A pump's outlet pipe has to come off and go back on by hand. This short tail joins the pipe, for good, to a loose G1 union nut.

Datum: the tail's sealing face; plus is toward the pipe.
- Gasket: flat, 30 x 24, 1.5 thick, between this face and the pump's outlet. The outlet's bore is 25.6. The gasket must not slip or get lost while the pipe is off.
- Nut: thread core 30.3. Its shoulder is 3 thick with a 25.6 bore, and pulls the tail toward the pump.
- Pipe: ABS, with a socket from 6.5 to 15.8, whose bore narrows from 25.3 behind its chamfered mouth to 25.1 at its bottom. The nut is put on before the pipe.

The water is at 0.2 bar at most and flows at about 0.95 l/s. One per pump makes 12,000 a year.

The pipe is ABS, so the tail is too: the two are joined with solvent cement, over 9.3 mm of the socket. At 0.2 bar the water pushes with only 0.02 MPa x 491 mm² = 10 N.

The tube tapers from 25.2 mm outside at the flange to 25 mm at its end, to fit the socket and pass the nut. The bore narrows from 21.4 mm at the spigot's tip to 20.4 mm at the pipe. That leaves a wall of 2.1 to 2.3 mm in the tube and 1.2 mm at the spigot's tip, and at the narrow end the water runs at 0.95 l/s / 327 mm² = 2.9 m/s.

The flange is 29.8 mm across, just inside the nut's thread core, which gives the nut's shoulder 2.1 mm to press on. It is 3 mm thick, so the shoulder still has 0.5 mm to spare before the pipe.

A spigot, 24 mm across and 3 mm long, stands in front of the sealing face. It keeps the gasket from slipping sideways, and it enters the pump's bore. A plain spigot would have no grip on the gasket's 24 mm bore, and the gasket, 30 mm across, could drop out through the nut's 30.3 mm thread core while the pipe is off. A spigot of 24.5 mm all along would grip it, but would stretch it to about 30.4 mm across, and it would rub in the nut's thread. So the spigot has a lip near its tip, 24.6 mm across, which the gasket is worked over by hand. The lip begins 1.7 mm from the sealing face, so the gasket lies behind it unstretched, with 0.2 mm to spare, and has to stretch by 0.6 mm to come off. In the pump's 25.6 mm bore, the lip keeps the joint centred to 0.5 mm.

The mould parts at the sealing face, but the lip can't be drawn straight out of it, so two slides form the spigot and that face. This makes the mould dearer, and leaves a fine line across the face where the slides meet. The line may stand no higher than 0.05 mm; the gasket, which is squeezed by 0.3 mm, takes that up.

The part in CadQuery (millimetres):

```python
"""Union tail. The nut goes on over its plain end, before that is cemented into the outflow pipe. z = 0 is the sealing face."""

import cadquery as cq

FLANGE_D, FLANGE_T, UNION_D, UNION_BORE, UNION_L = 29.8, 3, 25, 20.4, 15.8      # tail of the G1 union
GASKET_T = 1.5
GASKET_SPIGOT_D = 24        # the gasket's bore
GASKET_LIP_D = 24.6         # keeps the gasket on the spigot while the pipe is off
GASKET_SPIGOT_L = 3

r, bore = UNION_D / 2, UNION_BORE / 2
tail = (
    cq.Workplane("XZ")
    .polyline([(bore + 0.5, -GASKET_SPIGOT_L), (GASKET_SPIGOT_D / 2 - 0.1, -GASKET_SPIGOT_L), (GASKET_LIP_D / 2, -GASKET_T - 0.8), (GASKET_LIP_D / 2, -GASKET_T - 0.4),
               (GASKET_SPIGOT_D / 2, -GASKET_T - 0.2), (GASKET_SPIGOT_D / 2, 0), (FLANGE_D / 2, 0), (FLANGE_D / 2 - 0.05, FLANGE_T),
               (r + 0.12, FLANGE_T), (r, UNION_L - 0.5), (r - 0.5, UNION_L), (bore, UNION_L)])
    .close()
    .revolve(360, (0, 0, 0), (0, 1, 0))
)

result = tail
```
